Eight slanted rollers run round a mecanum wheel, and this part holds one end of each. Two of the same part face each other in a wheel. Datum: the wheel's centre, z along its axle, mm.
- Hub: shoulder at z 13.5, a 17 diameter spigot 1.5 long, M2.5 threads on a 24 circle, four at 90°, the first at 45° from the x axis.
- Rollers: every 45°, centred 24 from the axle and tilted 45° to it. Seen from outside, the near end leans anticlockwise.
- Roller axles: 29 long between their supports, held by M2 screws. For the roller at (24, 0), this support's face is centred at (24, 10.25, 10.25).
- Rollers: 12 diameter at the middle, 8.5 at the ends; they must turn freely.
- The floor is 30 from the axle and must not be touched.
- Loads: 19 N along a roller's axle and, at the same time, 17.5 N across it toward the hub.
- 400 a year, used indoors.

Each axle needs a support square to it, and a tab bent by 45° gives exactly that. The whole plate can then be cut from one flat sheet: 1.5 mm 5052-H32, laser cut, bent, and only then drilled, so the 2.2 mm screw holes line up across the wheel.

The disc is 54 mm in diameter, with eight notches that free the tabs and make room to drive the axle screws. The rollers stay inside the plate's inner face. Each tab is 4.5 mm wide with a round end, which keeps it inside the 30 mm rolling radius. A 2 mm relief beside each bend stops the sheet from tearing there, and the inside radius equals the thickness.

If one tab took both loads, its root would see 19 x 5.6 / 1.7 + 17.5 x 5.6 / 5.1 = 82 MPa, which this alloy stands. A 17.2 mm bore centres the plate on the hub, and four 2.9 mm holes take its screws.

The part in build123d (millimetres):

```python
"""Right hand plate. Its inner face lies on z = 0, which is z 13.5 from the wheel's centre, and the tabs are bent down from it."""

from math import cos, hypot, radians, sin, tan
from build123d import *

CLEAR = {2: 2.2, 2.5: 2.9, 3: 3.4, 4: 4.5, 5: 5.5}  # clearance holes
WHEEL_R, WHEEL_W = 30, 30
ROLLERS, ROLLER_ANGLE, ROLLER_CIRCLE = 8, 45, 24
AXLE_L = 29
AXLE_THREAD = 2
PLATE_T, TAB_W, TAB_RELIEF = 1.5, 4.5, 2
PLATE_Z = WHEEL_W / 2 - PLATE_T  # a plate's inner face, from the middle of the wheel
HUB_SPIGOT_D = 17
HUB_SCREW = 2.5
HUB_SCREWS = 4
HUB_SCREW_CIRCLE = 12
XC = Align.CENTER
LOW = Align.MIN
HIGH = Align.MAX
HUB_HOLES = [(HUB_SCREW_CIRCLE * cos(a), HUB_SCREW_CIRCLE * sin(a)) for a in (radians(360 * (k + 0.5) / HUB_SCREWS) for k in range(HUB_SCREWS))]
hand = 1

a = radians(ROLLER_ANGLE)
corner = (AXLE_L / 2 - PLATE_Z * cos(a)) / sin(a)  # where the tab's inner face meets the plate's
root = corner - PLATE_T * tan(a / 2)
reach = (PLATE_Z - AXLE_L / 2 * cos(a)) / sin(a) - PLATE_T * tan(a / 2)  # from the bend to the axle
inner = ROLLER_CIRCLE - TAB_W / 2
with BuildPart() as tab:
    with BuildSketch(Plane.XZ.offset(-root)):
        with Locations((ROLLER_CIRCLE, PLATE_T / 2)):
            Rectangle(TAB_W, PLATE_T)
    revolve(axis=Axis((0, root, -PLATE_T), (-1, 0, 0)), revolution_arc=ROLLER_ANGLE)
    with BuildSketch(Plane((ROLLER_CIRCLE, AXLE_L / 2 * sin(a), AXLE_L / 2 * cos(a) - PLATE_Z), x_dir=(1, 0, 0), z_dir=(0, sin(a), cos(a)))):
        Rectangle(TAB_W, reach, align=(XC, HIGH))
        Circle(TAB_W / 2)
        Circle(CLEAR[AXLE_THREAD] / 2, mode=Mode.SUBTRACT)
    extrude(amount=PLATE_T)
with BuildSketch() as notch:
    with Locations((inner - TAB_RELIEF, root)):
        Rectangle(WHEEL_R, WHEEL_R, align=(LOW, LOW))
    with Locations((inner - TAB_RELIEF / 2, root)):
        Circle(TAB_RELIEF / 2)
with BuildPart() as plate:
    with BuildSketch():
        Circle(hypot(inner + TAB_W, root))
        with PolarLocations(0, ROLLERS):
            add(notch.sketch, mode=Mode.SUBTRACT)
        Circle(HUB_SPIGOT_D / 2 + 0.1, mode=Mode.SUBTRACT)
        with Locations(HUB_HOLES):
            Circle(CLEAR[HUB_SCREW] / 2, mode=Mode.SUBTRACT)
    extrude(amount=PLATE_T)
    with PolarLocations(0, ROLLERS):
        add(tab.part)
    if hand < 0:
        mirror(about=Plane.XZ, mode=Mode.REPLACE)

result = plate.part
```
